Design the output pinion that tilts a welding positioner's beam. It meshes at 220 mm centres with a 92-tooth spur gear, module 4, 20°. From the beam-side face of the plate between gear and gearbox, the gear's teeth lie 4 to 48 mm in front, and a sheet guard stands at 50 mm. A ball bearing, 55 × 100 × 21 mm, fills the plate's first 21 mm. The gearbox's hollow shaft, 40 mm H7 with a 12 mm keyway, runs from 27 to 167 mm behind that face. Torque is 372 N m rated and 508 N m at peak, in both directions, at 4.4 rpm. The gears are guarded but run in a dusty shop. We build 20 a year.

The centre distance fixes the tooth count: 2 × 220 / 4 − 92 = 18. At peak the tooth force is 508 / 0.036 = 14 kN. On a 44 mm face that bends the teeth at roughly 260 MPa, so I choose 16MnCr5 with case-hardened teeth.

Teeth and shaft are one piece, because a 40 mm bore with a keyway would leave only 7.7 mm of metal under a 62 mm root. The collar behind the teeth is 61.5 mm, just below the root, and lets the hob run out. It is also the bearing's shoulder.

The 55 mm seat is ground for a light press fit. The 40 mm journal slides into the gearbox and has a 12 × 110 mm keyway and a circlip groove at the far end. Peak torque shears it at 40 MPa, leaving the keyway out.

The model, in CadQuery:

```python
"""Tilt pinion. z runs from the beam-side end of the teeth toward the gearbox; the plate's beam-side face lies at z = 48."""

import math
import cadquery as cq

SLIP = 0.03


def polar(radius, angle):
    return radius * math.cos(math.radians(angle)), radius * math.sin(math.radians(angle))


TILT_MODULE = 4
PINION_TEETH = 18
BACKLASH = 0.16
TILT_BEARING = (55, 100, 21)
SEAT_S = 54
BULKHEAD = 25
BEAM_Y = 446
BULKHEAD_Y = BEAM_Y - SEAT_S
TILT_BOSS = 6
TILT_RIM_Y = BEAM_Y - TILT_BOSS
TILT_BOX = dict(hollow=(2, 142), bore=40, key=(12, 8, 110))
PINION_SHOULDER = TILT_RIM_Y - BULKHEAD_Y + BULKHEAD + TILT_BOX["hollow"][0]
PINION_CLIP = PINION_SHOULDER + TILT_BOX["hollow"][1] - TILT_BOX["hollow"][0]
PINION_FACE = 45
PINION_COLLAR = 61.5
PINION_SEAT = TILT_RIM_Y - BULKHEAD_Y  # the pinion has a bearing of its own in the bulkhead, from here on
PINION_END = PINION_CLIP + 7
PINION_GROOVE = (18.75, 1.85)
PINION_JOURNAL = TILT_BEARING[0] + 0.02  # m5
PINION_SHAFT = 20 - SLIP / 2
CHAMFER = 1

TILT_PINION = [
    (0, PINION_FACE),
    (PINION_COLLAR / 2, PINION_FACE),
    (PINION_COLLAR / 2, PINION_SEAT),
    (PINION_JOURNAL / 2, PINION_SEAT),
    (PINION_JOURNAL / 2, PINION_SHOULDER - CHAMFER),
    (PINION_JOURNAL / 2 - CHAMFER, PINION_SHOULDER),
    (PINION_SHAFT, PINION_SHOULDER),
    (PINION_SHAFT, PINION_CLIP),
    (PINION_GROOVE[0], PINION_CLIP),
    (PINION_GROOVE[0], PINION_CLIP + PINION_GROOVE[1]),
    (PINION_SHAFT, PINION_CLIP + PINION_GROOVE[1]),
    (PINION_SHAFT, PINION_END - CHAMFER),
    (PINION_SHAFT - CHAMFER, PINION_END),
    (0, PINION_END),
]


def teeth(module, count):
    """A 20 degree involute spur gear with a tooth on +x."""
    pitch = module * count / 2
    base, top, root = pitch * math.cos(math.radians(20)), pitch + module, pitch - 1.25 * module

    def involute(radius):
        angle = math.acos(min(base / radius, 1))
        return math.degrees(math.tan(angle) - angle)

    def half(radius):
        return math.degrees((math.pi * module / 2 - BACKLASH) / (2 * pitch)) + involute(pitch) - involute(radius)

    start = max(base, root + 0.1 * module)
    flank, toe = (start, pitch, top), half(start) + math.degrees((0.1 if base > root + module / 2 else 0.03) * module / root)
    step = 360 / count
    outline = cq.Workplane("XY").moveTo(*polar(root, -toe))
    for k in range(count):
        at = step * k
        rising, falling = ([polar(r, at + side * half(r)) for r in flank] for side in (-1, 1))
        if k > 0:
            outline = outline.lineTo(*polar(root, at - toe))
        outline = (
            outline.lineTo(*rising[0])
            .threePointArc(rising[1], rising[2])
            .lineTo(*falling[2])
            .threePointArc(falling[1], falling[0])
            .lineTo(*polar(root, at + toe))
        )
    return outline.close()


def keyway(shaft, key, at):
    """The DIN 6885 A seat on the +x side of a shaft along z."""
    return (
        cq.Workplane("YZ")
        .workplane(offset=key_floor(shaft, key))
        .center(0, at)
        .slot2D(key[2], key[0], 90)
        .extrude(key[1])
    )


def key_floor(shaft, key):
    return shaft / 2 - key[1] + 3


PINION_KEY_AT = PINION_SHOULDER + 70

shaft = cq.Workplane("XZ").polyline(TILT_PINION).close().revolve(360, (0, 0), (0, 1))

result = (
    teeth(TILT_MODULE, PINION_TEETH)
    .extrude(PINION_FACE)
    .union(shaft)
    .cut(keyway(TILT_BOX["bore"], TILT_BOX["key"], PINION_KEY_AT))
)
```
